Needed: the upper half of a toy robot's motor case, which also hangs the case in the robot. The datum is the motors' axis, in the seam, at mid-width.

- The base is 87.4 x 42 mm at the seam, with four locating sockets 4.2 mm wide at x = ±20, y = ±15.5. Screws of 2.2 mm come up through them and reach 6.5 mm past the seam.
- Motors, gear pins and journals lie half in this part, with axes at y = -10.5, 0 and +10.5. Wheels are 17.1 mm across.
- Two frame rails, inner faces at x = ±44.1, tops 3.9 mm above the axis, carry the case. Under the hump each has two upright pin holes, 6.2 mm wide at the mouth, at x = ±48, y = -13.5 and +2.5.
- Two upright block pins at x = ±24, y = -29.5 hold it down, in a block layer from 4.1 to 11.9 mm above the axis. A block pin comes out at about 22 N.
- Motor leads start 9.6 mm above the axis, run at y = -6.5 between forks 3.4 mm wide and 11.4 mm high, and leave at both ends.
- Each output bearing pushes up or down with up to 11 N.

The leads need height over the motors, and the rails need something to carry. One hump does both. It crosses the lid from end to end, 17 mm wide and 14.5 mm high, and reaches out to x = ±51.8, 7.7 mm over each rail. The rails' pin holes leave 2 to 3 mm of that under each long wall, but the hump's end walls bear too, which is enough for 11 N. Inside, a duct 3.9 mm wide clears the forks, and openings in the hump's ends let the leads out.

Downward loads go from the hump into the rails. Upward ones go to pins at two places. Two lugs on the front have the block system's pin hole and height, but they sit 40 mm ahead of the output bearings and can't hold the case alone: 11 N, 36 mm behind the webs that join them to the lid, would put 400 N mm on a section 3 mm wide and 4.4 mm high, or 41 MPa, about where ABS yields. So the hump has a block pin hole over each rail's hole at x = ±48, y = 2.5 too. The lid then tips about the hump's front edge, 15 mm ahead of these pins and 23 mm ahead of the bearings, so each pin takes up to 11 x 23 / 15 = 17 N, less than the 22 N that pulls it out, and the webs are all but relieved. Whether the pins hold in use is to be tested.

Each of these holes stands in a boss 8 mm wide, which bulges from the hump's rear and runs up through the roof, 0.3 mm proud of it. It is open at the top, so that the mould can reach the hole's upper end. Between boss and end wall the plastic is about 4 mm thick and may sink a little, out of sight beside the track. Two more plain block pins, one to stand in each rail before the case goes on, are asked of the frame's designer.

Elsewhere the lid is 10.5 mm high with 1.5 mm walls and 2.3 mm end walls, and its ribs close the seats from above. Four pegs, 4.0 mm wide and 1.2 mm long, locate it in the base. Their 1.75 mm pilot holes run 8 mm past the seam, 1.5 mm deeper than the screws.

ABS takes tapping screws well, and it is injection moulded without side cores.

The model, in CadQuery:

```python
"""Case lid. Upper half: its hump rests on the rails and ducts the leads to both ends; two lugs and two bosses take pins."""

import cadquery as cq
from math import radians, tan

U = 8
BEAM_W, BEAM_T = 7.4, 7.8
HOLE_D, CBORE_D, CBORE_H = 4.9, 6.2, 0.8
DRAFT = 0.55  # the blocks' faces lean by 0.04 mm
LEAN = tan(radians(DRAFT))
REAR_Y = 100
RAIL_X = 48
BAR_Y = 60
LUG_X = 24
MODULE = 0.5
PINION_Z = 9
WHEEL_Z = 33
CENTRES = MODULE * (PINION_Z + WHEEL_Z) / 2
GEAR_PIN_D = 1.5
GEAR_PIN_L = 10
FIRST_PIN_X, SECOND_PIN_X = 28.2, 32.9
HUB_D = 7.2
SPIGOT_D = 2.2
JOURNAL_PLAY = 0.08
CAN_D, CAN_FLATS, CAN_L, MOTOR_X = 20.1, 15.1, 25, 27.2
BOSS_D = 6.15
TAIL_D = 10
TAIL_L = 2
MOTOR_Y = REAR_Y - CENTRES
CASE_X, CASE_Y, CASE_H, WALL, END_WALL, CASE_DRAFT = 43.7, 21, 10.5, 1.5, 2.3, 1
HUMP_X, HUMP_FRONT, HUMP_REAR, HUMP_H = 51.8, -12.5, 4.5, 14.5
DUCT_Y, DUCT_W, DUCT_H, EXIT_W, SEAT_PLAY = -6.5, 3.9, 11.5, 6.8, 0.15
CRADLE_X, TAIL_RIB, NOSE_RIB, MID_RIB, THRUST_RIB = 11, (0.9, 2.1), (27.3, 29.4), (32.3, 33.9), (36.9, 39.1)
POST_X = 20
POST_Y = 15.5
POST_D = 5
PEG_D = 4
PEG_H = 1.2
PILOT_D = 1.75
PILOT_H = 8
SIDES = {"left": 1, "right": -1}


def cone(r0, r1, height, x, y, z):
    """An upright cone whose base, of radius r0, is centred on that point."""
    return cq.Workplane(obj=cq.Solid.makeCone(r0, r1, height, cq.Vector(x, y, z)))


def pin_hole():
    """The system's pin hole along Z, counterbored at both ends and narrowest in its middle."""
    step = BEAM_T / 2 - CBORE_H
    half = [(HOLE_D / 2 + step * LEAN, step), (CBORE_D / 2, step), (CBORE_D / 2 + 2 * LEAN, U / 2), (0, U / 2)]
    points = [(r, -z) for r, z in reversed(half)] + [(HOLE_D / 2, 0)] + half
    return cq.Workplane("XZ").polyline(points).close().revolve(360, (0, 0, 0), (0, 1, 0))


POSTS = [(x, y) for x in (POST_X, -POST_X) for y in (POST_Y, -POST_Y)]


def drafted(x0, x1, y0, y1, z0, z1, angle=CASE_DRAFT, radius=0):
    """A block with that outline at z0, which narrows toward z1."""
    outline = cq.Sketch().rect(abs(x1 - x0), y1 - y0)
    if radius:
        outline = outline.vertices().fillet(radius).reset()
    block = cq.Workplane("XY").placeSketch(outline).extrude(abs(z1 - z0), taper=angle)
    if z1 < z0:
        block = block.rotate((0, 0, 0), (1, 0, 0), 180)
    return block.translate(((x0 + x1) / 2, (y0 + y1) / 2, z0))


def case_room():
    """The hollow of the lid, less its ribs and screw posts."""
    inner_x, inner_y, top = CASE_X - END_WALL, CASE_Y - WALL, HUMP_H - WALL
    grow = top * tan(radians(DRAFT))
    cradle_from = HUMP_REAR - WALL  # stays clear of the leads
    ribs = []
    for s in SIDES.values():
        ribs += [
            (s * TAIL_RIB[0], s * TAIL_RIB[1], -CAN_D / 2, CAN_D / 2),
            (s * (CRADLE_X - 0.6), s * (CRADLE_X + 0.6), cradle_from, CASE_Y),
            (s * NOSE_RIB[0], s * NOSE_RIB[1], -CASE_Y, CASE_Y),
            (s * MID_RIB[0], s * MID_RIB[1], DUCT_Y + DUCT_W / 2 + 0.5, CASE_Y),
            (s * THRUST_RIB[0], s * THRUST_RIB[1], -CASE_Y, DUCT_Y - DUCT_W / 2 - 0.5),
        ]
    room = drafted(-inner_x, inner_x, -inner_y, inner_y, 0, CASE_H - WALL, radius=1)
    room = room.union(drafted(-inner_x, inner_x, HUMP_FRONT + WALL - 0.1, HUMP_REAR - WALL + 0.1, 0, top))
    for x0, x1, y0, y1 in ribs:
        room = room.cut(drafted(min(x0, x1) - grow, max(x0, x1) + grow, y0, y1, top, 0, DRAFT))
    tie = 0.7
    for x, y in POSTS:
        room = room.cut(cone(POST_D / 2, POST_D / 2 + 0.15, CASE_H, x, y, 0))
        room = room.cut(drafted(x - tie, x + tie, *sorted((y, y * CASE_Y / POST_Y)), CASE_H, 0, DRAFT))
    return room


def case_seats(side):
    """What both halves close round: motor, gear pins and the output gear's journals."""

    def along(x, y):
        return cq.Workplane(cq.Plane(origin=(side * x, y, 0), xDir=(0, 1, 0), normal=(side, 0, 0)))

    can = along(MOTOR_X, 0).circle((CAN_D + SEAT_PLAY) / 2).extrude(-CAN_L)
    flats = along(MOTOR_X, 0).rect(CAN_D + 1, CAN_FLATS + SEAT_PLAY).extrude(-CAN_L)
    seats = can.intersect(flats)
    for x, y, diameter, length in [
        (MOTOR_X, 0, BOSS_D, NOSE_RIB[1] - MOTOR_X + 0.2),
        (MOTOR_X - CAN_L, 0, TAIL_D + SEAT_PLAY, -TAIL_L),
        (FIRST_PIN_X - SEAT_PLAY, -CENTRES, GEAR_PIN_D - 0.02, GEAR_PIN_L + 2 * SEAT_PLAY),
        (SECOND_PIN_X - SEAT_PLAY, 0, GEAR_PIN_D - 0.02, GEAR_PIN_L + 2 * SEAT_PLAY),
        (MID_RIB[0] - 0.2, CENTRES, SPIGOT_D + JOURNAL_PLAY, 2),
        (CASE_X - END_WALL - 0.2, CENTRES, HUB_D + JOURNAL_PLAY, END_WALL + 1),
    ]:
        seats = seats.union(along(x, y).circle(diameter / 2).extrude(length))
    return seats


LUGS = [(s * LUG_X, BAR_Y - MOTOR_Y) for s in SIDES.values()]
RAIL_PIN_Y = REAR_Y - U - MOTOR_Y  # the rails' rearmost upright holes


def lead_exit(side):
    return drafted(side * (HUMP_X - 3), side * (HUMP_X + 1), DUCT_Y - EXIT_W / 2, DUCT_Y + EXIT_W / 2, BEAM_T / 2, DUCT_H, 3)


def hump_end(side):
    """The hump's hollow over one rail, less the pin's boss. It ends before the gap beside the boss gets too thin for the mould."""
    hollow = drafted(side * (CASE_X - 0.2), side * (HUMP_X - WALL), HUMP_FRONT + WALL, RAIL_PIN_Y - 1.5, 0, HUMP_H - WALL)
    return hollow.cut(cone(BEAM_W / 2, BEAM_W / 2 + 0.1, HUMP_H, side * RAIL_X, RAIL_PIN_Y, 0))


rail_top, lug_z = BEAM_T / 2, U - BEAM_T / 2

lid = drafted(-CASE_X, CASE_X, -CASE_Y, CASE_Y, 0, CASE_H, radius=2.5).faces(">Z").edges().fillet(2)
hump = drafted(-HUMP_X, HUMP_X, HUMP_FRONT, HUMP_REAR, rail_top, HUMP_H, radius=1).faces(">Z").edges().fillet(0.6)
lid = lid.union(hump)
for s in SIDES.values():  # bosses, just proud of the roof
    lid = lid.union(cone(U / 2 + 0.1, U / 2, HUMP_H + 0.3 - rail_top, s * RAIL_X, RAIL_PIN_Y, rail_top))
for x, y in LUGS:
    lid = lid.union(cone(BEAM_W / 2 + 0.1, BEAM_W / 2, BEAM_T, x, y, lug_z))
    lid = lid.union(drafted(x - 1.5, x + 1.5, y + 3, -CASE_Y + 1, lug_z, CASE_H - 2))
    lid = lid.cut(pin_hole().translate((x, y, U)))

lid = lid.cut(case_room())
for s in SIDES.values():
    lid = lid.cut(case_seats(s))
    lid = lid.cut(hump_end(s))
    lid = lid.cut(lead_exit(s))
    # The rail's pin: its hole, and the openings below and above it
    lid = lid.cut(pin_hole().translate((s * RAIL_X, RAIL_PIN_Y, U)))
    lid = lid.cut(cq.Workplane("XY").center(s * RAIL_X, RAIL_PIN_Y).circle(CBORE_D / 2 + 0.1).extrude(lug_z))
    lid = lid.cut(cone(CBORE_D / 2 + 0.1, CBORE_D / 2 + 0.2, U, s * RAIL_X, RAIL_PIN_Y, U + BEAM_T / 2))
lid = lid.cut(drafted(-CASE_X - 1, CASE_X + 1, DUCT_Y - DUCT_W / 2, DUCT_Y + DUCT_W / 2, 0, DUCT_H))

lid = lid.union(cq.Workplane("XY").pushPoints(POSTS).circle(PEG_D / 2).extrude(-PEG_H))
for x, y in POSTS:
    lid = lid.cut(cone(PILOT_D / 2 + 0.05, PILOT_D / 2 - 0.04, PILOT_H + PEG_H, x, y, -PEG_H))

result = lid
```
